A planetary gearbox needs a rear flange that carries two bearings and the motor's adapter. Take z = 0 at the end face of its steel housing, with z towards the motor. The housing has a 71 H5 bore, free for 11.5 mm, and clearance holes for four radial M5 x 12 screws at z = -6.5. The carrier's bearing, 37 mm outside, lies from z = -9.7 to -2.7, must float axially and carries 415 N; the carrier itself, 58 mm across, turns up to z = -10.7. The input bearing, 42 mm outside, lies from z = 2 to 11 and must be held both ways, with 0.1 mm to spare for the motor shaft's growth. A clip of 33 mm turns just ahead of it. The adapter has a 76 H7 bore, seats at z = 15 and brings four M5 x 16 screws on a 60 mm circle, turned 22.5 degrees, through 4.5 mm. It passes 36 N m. Make 2,000 a year for -25 to +90 °C.

The carrier's bearing decides how the planets sit in the ring, so its seat is turned in one chucking with the 70.99 mm skirt that centres in the housing. Aluminium 6061-T6 keeps the piece light and takes the M5 threads: 9.5 mm of thread radially, 13 mm for the adapter.

A lip with a 35 mm bore stands between the bearings. It touches the input bearing's outer ring only, and the 33 mm clip turns inside it. The carrier's seat runs on to z = -1.5, which leaves that bearing about 1 mm to float. Behind the input bearing a 1.85 mm groove takes a 1.75 mm bore circlip, and the difference is the 0.1 mm asked for.

The front face is dished by 1 mm and so clears the turning carrier by 0.7. The collar for the adapter measures 75.95 mm on two 3 mm lands, with a 69 mm waist between them, so only the lands need to be held to size.

The part in FreeCAD (millimetres):

```python
"""Input flange. z = 0 seats on the housing's end. The skirt centres in the housing and holds the carrier's bearing, the collar centres the adapter."""

import math
import FreeCAD as App
import Part
from FreeCAD import Vector

BODY_L = 60  # from the gearbox's output face to z = 0; names that end in _AT count from that face
LEAD = 0.5  # lead-in of seats and bores
ROOT = 0.5  # radius at the foot of a shoulder
SNUG = 0.01
PILOT_PLAY = 0.05
POINT = 118  # drill point
PITCH = {4: 0.7, 5: 0.8, 6: 1.0, 55: 1.0}
CARRIER_BEARING_D = 37  # 6805-2RS C3
INPUT_BEARING_D, INPUT_BEARING_W, INPUT_BEARING_EDGE = 42, 9, 0.3  # 6905-2RS C4; its seats leave it 0.03 of clearance, and 0.017 at -25 C
INPUT_SEAT_D = INPUT_BEARING_D - 0.005
RING_GROOVE = 44.5
RING_SLOT = 1.85
REAR_SEAT_D = 71
RADIAL_M = 5
RADIALS = 4
RADIAL_AT = 53.5
RADIAL_THREAD, RADIAL_DRILL = 9.5, 12
SKIRT_L, LIP_D, LIP_T = 11, 35, 3.5  # the lip stands between the two bearings
DISH_D, DISH_FLOOR_D, DISH_L = 65, 60, 1  # clears the carrier
INPUT_BEARING_AT = 62
COLLAR_D, COLLAR_L = 76, 15
WAIST_D, COLLAR_LAND = 69, 3  # the collar is eased between two lands
TIE_M = 5
TIES = 4
TIE_CIRCLE = 60
TIE_TURN = 22.5
TIE_THREAD, TIE_DRILL = 13, 14.4


def half_section(*steps):
    """Half section of a turned piece, from (diameter, z) corners."""
    points = [Vector(d / 2, 0, z) for d, z in steps]
    return Part.Face(Part.makePolygon(points + points[:1]))


def turned(section):
    """The solid that a half section sweeps around the z axis."""
    return section.revolve(Vector(0, 0, 0), Vector(0, 0, 1), 360)


def rims(shape, *corners):
    """The round edges of a turned piece at these (diameter, z) corners."""
    circles = [e for e in shape.Edges if isinstance(e.Curve, Part.Circle)]
    return [e for e in circles if any(abs(2 * e.Curve.Radius - d) < 1e-3 and (e.Curve.Center - Vector(0, 0, z)).Length < 1e-3 for d, z in corners)]


def point_length(d, angle=POINT):
    return d / 2 / math.tan(math.radians(angle / 2))


def tapped_hole(m, thread, drilled):
    """A blind thread down from z = 0: the major diameter, then the tap drill and its point."""
    core = m - PITCH[m]
    return turned(half_section((0, 0), (m, 0), (m, -thread), (core, -thread), (core, -drilled), (0, -drilled - point_length(core))))


def polar(r, degrees):
    return r * math.cos(math.radians(degrees)), r * math.sin(math.radians(degrees))


def circle_of(diameter, count, first=0):
    return [polar(diameter / 2, first + 360 * k / count) for k in range(count)]


def radial(r, degrees, z):
    """A placement at radius r whose z direction points away from the axis."""
    return App.Placement(Vector(*polar(r, degrees), z), App.Rotation(Vector(0, 0, 1), Vector(*polar(1, degrees), 0)))


TIE_SPOTS = circle_of(TIE_CIRCLE, TIES, TIE_TURN)
RADIAL_ANGLES = [360 * k / RADIALS for k in range(RADIALS)]
SKIRT_D = REAR_SEAT_D - SNUG
COLLAR_SEAT_D = COLLAR_D - PILOT_PLAY
DISH_FLOOR = DISH_L - SKIRT_L
WAIST_TO = COLLAR_L - COLLAR_LAND
LIP_TO = INPUT_BEARING_AT - BODY_L
LIP_FROM = LIP_TO - LIP_T
INPUT_GROOVE = LIP_TO + INPUT_BEARING_W  # once warm, the ring slides by the groove's spare 0.1 as the motor's shaft grows

flange = turned(half_section(
    (DISH_D, -SKIRT_L), (SKIRT_D, -SKIRT_L), (SKIRT_D, 0), (COLLAR_SEAT_D, 0), (COLLAR_SEAT_D, COLLAR_LAND), (WAIST_D, COLLAR_LAND),
    (WAIST_D, WAIST_TO), (COLLAR_SEAT_D, WAIST_TO), (COLLAR_SEAT_D, COLLAR_L), (INPUT_SEAT_D, COLLAR_L),
    (INPUT_SEAT_D, LIP_TO), (LIP_D, LIP_TO), (LIP_D, LIP_FROM), (CARRIER_BEARING_D, LIP_FROM), (CARRIER_BEARING_D, DISH_FLOOR),
    (DISH_FLOOR_D, DISH_FLOOR)))
flange = flange.makeChamfer(LEAD, rims(flange, (SKIRT_D, -SKIRT_L), (COLLAR_SEAT_D, COLLAR_L), (INPUT_SEAT_D, COLLAR_L), (CARRIER_BEARING_D, DISH_FLOOR)))
flange = flange.makeFillet(ROOT, rims(flange, (SKIRT_D, 0), (CARRIER_BEARING_D, LIP_FROM), (WAIST_D, COLLAR_LAND), (WAIST_D, WAIST_TO)))
flange = flange.makeFillet(INPUT_BEARING_EDGE, rims(flange, (INPUT_SEAT_D, LIP_TO)))
flange = flange.cut(Part.makeCylinder(RING_GROOVE / 2, RING_SLOT, Vector(0, 0, INPUT_GROOVE)))

radial_hole = tapped_hole(RADIAL_M, RADIAL_THREAD, RADIAL_DRILL)
for a in RADIAL_ANGLES:
    flange = flange.cut(radial_hole.transformed(radial(SKIRT_D / 2, a, RADIAL_AT - BODY_L).toMatrix()))

tie_hole = tapped_hole(TIE_M, TIE_THREAD, TIE_DRILL)
for x, y in TIE_SPOTS:
    flange = flange.cut(tie_hole.translated(Vector(x, y, COLLAR_L)))

result = flange
Part.show(result)
```
